Please design the cushion between a plastic wrist arch and the back of the wearer's wrist. The arch belongs to a prosthetic hand that is worn all day, outdoors, from -20 to 45 °C, and gets wet.

Take the middle of the arch's underside as datum. The underside is flat for 20 mm across the arm, then turns down on both sides with an inside radius of 18.5 mm into two legs 57 mm apart. Along the arm there are 7 mm to lie on toward the hand and 6.5 toward the elbow. Two M3 countersunk screws sit in that underside, 6 mm either side of the middle, with mouths of 6.7 mm; a key must reach them with the cushion in place. On each leg a 15 mm round pad is centred 20 mm below the datum and 12 mm toward the hand, and must stay free.

The load is light pressure from the strapped arm. We need 400 a year.

Closed-cell foam suits skin and rain, since it doesn't soak up water. It is cut flat from 2 mm sheet and takes its curve when it is bonded into the arch, so no mould is needed.

The strip is 12.5 mm wide, which leaves a small margin to both edges of the 13.5 mm band. It covers the 20 mm flat and 70° of each corner, about 63 mm along its middle. There it ends, some 12 mm below the crown, before the round pads on the legs begin.

Two 7 mm holes, 12 mm apart, clear the mouths of the screws by about 0.15 mm all round. The key goes straight in, and the heads lie 2 mm behind the foam's face, as long as the arm doesn't press it flat.

CAD program (CadQuery, mm):

```python
"""Arch padding. Two holes let the key reach the arch's screws.

The origin lies 20 below the middle of the arch's underside; +y points up to it, and +z to the hand.
"""

import math
import cadquery as cq

SIDES = (-1, 1)
ARCH_HALF = 33
ARCH_TOP = 26
ARCH_LEG_T, ARCH_CROWN_T = 4.5, 6  # thickness of the arch's legs and of its crown
ARCH_INNER_CORNER = 18.5  # it thickens the shoulders, which a lean on the palm twists
SCREW_ROWS = [(6, ARCH_TOP - ARCH_CROWN_T, -12, 12), (9.5, 22.6, -22.5, 10), (17, 23.4, -76, 10), (15, 24.2, -117.5, 8)]  # x, y, z, length; only the first row's x is used here
COVER_SCREWS = [(side * x, y, z) for x, y, z, _ in SCREW_ROWS for side in SIDES]
ARCH_PAD_T, ARCH_PAD_W, ARCH_PAD_WRAP, ARCH_PAD_HOLE_D = 2, 12.5, 70, 7


def polar(radius, angle, centre=(0, 0)):
    return (centre[0] + radius * math.cos(math.radians(angle)), centre[1] + radius * math.sin(math.radians(angle)))


ARCH_PAD_FLAT = 2 * (ARCH_HALF - ARCH_LEG_T - ARCH_INNER_CORNER)
ARCH_PAD_HOLES = [(x, 0) for x, _, _ in COVER_SCREWS[:2]]

outer, inner = ARCH_INNER_CORNER, ARCH_INNER_CORNER - ARCH_PAD_T
left, right = [(side * ARCH_PAD_FLAT / 2, ARCH_TOP - ARCH_CROWN_T - ARCH_INNER_CORNER) for side in SIDES]

strip = (
    cq.Workplane("XY")
    .moveTo(*polar(outer, 90 - ARCH_PAD_WRAP, right))
    .threePointArc(polar(outer, 90 - ARCH_PAD_WRAP / 2, right), polar(outer, 90, right))
    .lineTo(*polar(outer, 90, left))
    .threePointArc(polar(outer, 90 + ARCH_PAD_WRAP / 2, left), polar(outer, 90 + ARCH_PAD_WRAP, left))
    .lineTo(*polar(inner, 90 + ARCH_PAD_WRAP, left))
    .threePointArc(polar(inner, 90 + ARCH_PAD_WRAP / 2, left), polar(inner, 90, left))
    .lineTo(*polar(inner, 90, right))
    .threePointArc(polar(inner, 90 - ARCH_PAD_WRAP / 2, right), polar(inner, 90 - ARCH_PAD_WRAP, right))
    .close()
    .extrude(ARCH_PAD_W / 2, both=True)
)
padding = strip.copyWorkplane(cq.Workplane("XZ")).pushPoints(ARCH_PAD_HOLES).hole(ARCH_PAD_HOLE_D)

result = padding
```
